- Middle shaft of a robot's two-step forearm drive: takes the motor pinion's torque and turns the large ring gear on the forearm.
- Datum: the ring gear's axis. The shaft lies square to it, passing 27 mm to one side; distances run along the shaft.
- Ring gear: 61 face teeth between radii 60 and 74 mm, made for a 6-tooth pinion of module 2 and 45° left-hand helix. Peak 105 N m.
- Motor pinion: 17 teeth, module 1, axis 58 mm away, teeth from 103.8 to 116 mm. The room round the shaft there is 105 mm across.
- Needle bearing without an inner ring, for a 25 mm shaft, from 89 to 101. The pinion end is passed through it during assembly.
- Two 30202 taper bearings between 118 and 145.75, clamped by an M15×1 nut 5 mm wide. A cap closes the bore at 155.
- Runs in oil. 1,500 a year.

The ring's 105 N m becomes 10.3 N m on this shaft, with about 1.2 kN of thrust from the 45° helix. I make the pinion, the 99-tooth wheel and the shaft in one piece of 16MnCr5. That leaves no joint to slip and needs no length for a hub. It is turned from bar, hobbed twice and case-hardened up to the thread, which stays tough.

The pinion is 22.2 mm over its tips, so it passes through the 25 mm needle bearing. Behind it the neck is 13 mm, just under the tooth roots, so the hob runs out without cutting into it. At peak load that neck sees about 150 MPa. It then widens in a cone to 16 mm and steps up to the journal.

The needles roll directly on that journal, so it is hardened and ground, 0.015 mm under 25. A 21 mm shoulder at 118 mm takes the first taper bearing. The pinion is lapped with its own ring gear and the wheel is honed.

CAD program (CadQuery, mm):

```python
"""J4 pinion."""

import math
import cadquery as cq


class Gear:
    def __init__(self, m, z, shift, thinned, helix=0):
        self.m, self.z, self.shift, self.thinned, self.helix = m, z, shift, thinned, helix


PRESSURE_ANGLE = 20


def sin(angle):
    return math.sin(math.radians(angle))


def cos(angle):
    return math.cos(math.radians(angle))


def tan(angle):
    return math.tan(math.radians(angle))


def polar(radius, angle):
    return radius * cos(angle), radius * sin(angle)


def pitch_radius(gear):
    return gear.m * gear.z / cos(gear.helix) / 2


def tip_radius(gear):
    return pitch_radius(gear) + gear.m * (1 + gear.shift)


def root_radius(gear):
    return tip_radius(gear) - 2.25 * gear.m


def tip(gear):
    return round(2 * tip_radius(gear), 2)


def pinion_span(offset, inner, outer):
    """Where the pinion's teeth begin and end, measured from the crown's axis."""
    return tuple(round(math.sqrt(r * r - offset ** 2)) + more for r, more in ((inner, -2), (outer, 2)))


BEARING_FIT = 0.018
NEEDLE_PLAY = 0.015
NEEDLE_BORE = 25  # drawn cup needle bearing HK2512, 25 x 32 x 12
EDGE = 0.5
J4_THINNED = 0.045
J4_WHEEL = Gear(1, 99, -0.2, J4_THINNED)
J4_CROWN_PINION = Gear(2, 6, 0.3, 0.04, -45)
J4_CROWN_SPAN = pinion_span(-27, 60, 74)
J4_WHEEL_SPAN, J4_THREAD = (105, 115), (15, 145.5, 153)


def half_tooth(gear, radius):
    """Half the angle that a tooth takes up at this radius, in radians."""
    angle = math.atan(tan(PRESSURE_ANGLE) / cos(gear.helix))
    there = math.acos(min(pitch_radius(gear) * math.cos(angle) / radius, 1))
    thick = gear.m * (math.pi / 2 + 2 * gear.shift * tan(PRESSURE_ANGLE)) / cos(gear.helix) - gear.thinned
    return thick / 2 / pitch_radius(gear) + math.tan(angle) - angle - math.tan(there) + there


def twist(gear):
    """Radians that the teeth wind in a millimetre."""
    return tan(gear.helix) / pitch_radius(gear)


def tooth_gaps(gear, low, high):
    """What the hob takes out between two heights. At low, a tooth points along x."""
    root, top = root_radius(gear), tip_radius(gear) + 0.1 * gear.m
    foot = max(root, pitch_radius(gear) * math.cos(math.atan(tan(PRESSURE_ANGLE) / cos(gear.helix))))
    radii = [foot + (top - foot) * share for share in (0, 0.15, 0.4, 0.7, 1)]
    middle = 180 / gear.z

    def point(r, side):
        return polar(r, middle + side * (middle - math.degrees(half_tooth(gear, r))))

    def flank(sketch, points):
        if gear.z < 20:
            return sketch.spline(points[1:], includeCurrent=True)
        return sketch.threePointArc(points[2], points[4])

    sketch = cq.Workplane("XY", origin=(0, 0, low)).moveTo(*point(root, -1))
    if foot > root:
        sketch = sketch.lineTo(*point(foot, -1))
    sketch = flank(sketch, [point(r, -1) for r in radii])
    sketch = sketch.threePointArc(polar(top, middle), point(top, 1))
    sketch = flank(sketch, [point(r, 1) for r in reversed(radii)])
    if foot > root:
        sketch = sketch.lineTo(*point(root, 1))
    sketch = sketch.threePointArc(polar(root, middle), point(root, -1)).close()

    height = high - low
    if gear.helix:
        gap = sketch.twistExtrude(height, math.degrees(twist(gear) * height), combine=False)
    else:
        gap = sketch.extrude(height, combine=False)
    gap = gap.solids().val()
    return cq.Workplane("XY").newObject([gap.rotate((0, 0, 0), (0, 0, 1), 360 * k / gear.z) for k in range(gear.z)])


start, end = J4_CROWN_SPAN
crown_tip = tip(J4_CROWN_PINION) / 2
needle_seat = (NEEDLE_BORE - NEEDLE_PLAY) / 2
wheel_tip = tip(J4_WHEEL) / 2
wheel_low, wheel_high = J4_WHEEL_SPAN
bearing_seat = (15 + BEARING_FIT) / 2
thread_d, thread_low, thread_high = J4_THREAD
thread = thread_d / 2

# radius, height
profile = [
    (0, start),
    (crown_tip - EDGE, start), (crown_tip, start + EDGE),
    (crown_tip, end - EDGE), (crown_tip - EDGE, end),
    (13 / 2, end), (13 / 2, 77),
    (16 / 2, 87),
    (needle_seat - EDGE, 87), (needle_seat, 87 + EDGE),
    (needle_seat, wheel_low),
    (wheel_tip - EDGE, wheel_low), (wheel_tip, wheel_low + EDGE),
    (wheel_tip, wheel_high - EDGE), (wheel_tip - EDGE, wheel_high),
    (21 / 2, wheel_high), (21 / 2, 118 - EDGE), (21 / 2 - EDGE, 118),
    (bearing_seat, 118), (bearing_seat, 142.5 - EDGE), (bearing_seat - EDGE, 142.5),
    (13.4 / 2, 142.5), (13.4 / 2, thread_low),
    (thread - EDGE, thread_low), (thread, thread_low + EDGE),
    (thread, thread_high - EDGE), (thread - EDGE, thread_high),
    (0, thread_high),
]

blank = cq.Workplane("XZ").polyline(profile).close().revolve(360, (0, 0, 0), (0, 1, 0))

result = (
    blank
    .cut(tooth_gaps(J4_CROWN_PINION, *J4_CROWN_SPAN))
    .cut(tooth_gaps(J4_WHEEL, *J4_WHEEL_SPAN))
)
```
